In a double diaphragm pump, one diaphragm's push has to pull the other one in. The piece that links them slides in two plastic bushes with 19 mm bores, each with an O-ring centred 39.5 mm from the pump's middle. The diaphragms' steel plates seat against its ends at ±60 mm, each held by an M12 × 1.25 bolt that reaches 21.5 mm in and is tightened to 50 N m. Travel is 17 mm each way. The pull is estimated at up to 7 kN, at about 175 double strokes a minute, in unoiled air that may be damp. A fitter must be able to hold it while tightening the first bolt. Build rate: 3,000 pumps a year, one in each.

Damp air and rubbing seals call for a stainless surface, so I turn the rod from 304 bar and grind it to 18.9 mm, 0.1 mm under the bushes. The ends have slim lead-in chamfers that open the O-rings at assembly.

Each end is tapped 27 mm deep, more than the bolt's 21.5 mm. This is the weakest section: a ring of 167 mm², at 7 kN 42 MPa, which is low for 304 even with the load repeating.

For holding, two flats 14 mm apart are milled at the middle. They sit in a waist of 17 mm, so their edges lie below the running surface. The waist ends 8.5 mm from the middle; at full travel that becomes 25.5 mm, well short of the seals at 39.5 mm.

The model, in build123d:

```python
"""Rod."""

from math import radians, tan
from build123d import *

BODY_X = 65  # the body's clamping faces
DIAPHRAGM_SET = 2
PLAY = 0.1  # comes off the rod's diameter, so that it slides in the bushes
M12 = (12, 1.25)
ROD_D, ROD_THREAD = 19, 27
ROD_WAIST, ROD_FLATS, FLATS_L = 17, 14, 10  # spanner flats, sunk so that they pass the seals
PLATE_T = 5
WASHER_T = DIAPHRAGM_SET
DIAPHRAGM_X = BODY_X + DIAPHRAGM_SET / 2
INNER_PLATE_X = DIAPHRAGM_X - WASHER_T / 2
ROD_X = INNER_PLATE_X - PLATE_T
SIDES = (1, -1)
LEAD_IN = (0.6, 1.2)
ROD_MIDDLE = [(d / 2, s * z) for s in SIDES for d, z in [(ROD_D - PLAY, FLATS_L / 2 + 3.5), (ROD_WAIST, FLATS_L / 2 + 1)][::s]]


def outline(points, radius=0, corners=()):
    """A closed outline, the listed corners rounded."""
    with BuildSketch() as sketch:
        with BuildLine():
            Polyline(points, close=True)
        make_face()
        if corners:
            fillet([sketch.vertices().sort_by_distance((*points[k], 0))[0] for k in corners], radius)
    return sketch.sketch


def turned(points, axis=Axis.Z, radius=0, corners=()):
    """A solid of revolution from (r, z) points about z, or from (x, r) points about x."""
    with BuildPart() as part:
        with BuildSketch(Plane.XZ):
            add(outline(points, radius, corners))
        revolve(axis=axis)
    return part.part


def drilling(thread, thread_depth, drills):
    """A stepped hole down from z = 0, with 140 degree drill points."""
    with BuildPart() as hole:
        for d, depth in drills:
            add(turned([(0, 3), (d / 2, 3), (d / 2, -depth), (0, -depth - d / 2 * tan(radians(20)))]))
        if thread:
            add(turned([(0, 3), (thread[0] / 2, 3), (thread[0] / 2, -thread_depth), (0, -thread_depth)]))
    return hole.part


def chamfered_bar(d, end):
    """A bar from -end to end, with lead-ins for seals."""
    r, (rise, run) = d / 2, LEAD_IN
    return turned([(0, -end), (r - rise, -end), (r, run - end), (r, end - run), (r - rise, end), (0, end)])


with BuildPart() as rod:
    add(chamfered_bar(ROD_D - PLAY, ROD_X))
    with Locations([Plane((0, 0, s * ROD_X), z_dir=(0, 0, s)) for s in SIDES]):
        add(drilling(M12, ROD_THREAD, [(M12[0] - M12[1], ROD_THREAD + 4)]), mode=Mode.SUBTRACT)
    add(turned(ROD_MIDDLE), mode=Mode.SUBTRACT)
    with GridLocations(ROD_FLATS + ROD_D, 0, 2, 1):
        Box(ROD_D, ROD_D, FLATS_L, mode=Mode.SUBTRACT)

result = rod.part
```
